- If the level probe of a stain tank fails, the surplus must run into a drip tray, not over the deck.
- Datum: the weir's edge, z 0. Behind the weir, a hole of 8 mm goes down through a 12 mm polypropylene ledge.
- The tank's side wall is 8.5 mm from the hole's axis.
- The tray's floor is at z -125.5 and its rim at z -118.5. At assembly the tank slides 21 mm across this rim, with the pipe already in place.
- Flow: up to 80 ml a minute, from one pump.
- Dilute acetic acid with dye; bleach.
- 150 a year.

Stock polypropylene tube of 8 x 1 mm fits the hole and can be hot-gas welded to the ledge, so no fitting or seal is needed. It also takes the acid and the bleach.

The bore is 6 mm, or 28 mm². At 80 ml a minute the liquid moves at only 47 mm/s, so it runs off without backing up over the weir.

The length is 118 mm, from the weir's edge down. That is about as low as it can go: it ends 0.5 mm above the tray's rim, so it passes over when the tank slides in, and 7.5 mm above the floor, so it pours into the tray with little splashing. Outside it stands 4.5 mm off the tank's wall. Sawing to length is the only work.

The part in CadQuery (millimetres):

```python
"""Overflow pipe, drawn upside down: z 0 is its upper end, at the weir's edge, and z runs down from there.

TANK_Z (the tank's bottom and top) and WEIR_Z are heights from the top of the deck, 8 above the weir's edge.
"""

import cadquery as cq

TANK_Z = (-126, -0.5)
WEIR_Z = -8
OVERFLOW_D = 8
OVERFLOW_WALL = 1

hole = OVERFLOW_D - 2 * OVERFLOW_WALL
d = OVERFLOW_D
t = WEIR_Z - TANK_Z[0]

result = cq.Workplane("XY").circle(d / 2).circle(hole / 2).extrude(t)
```
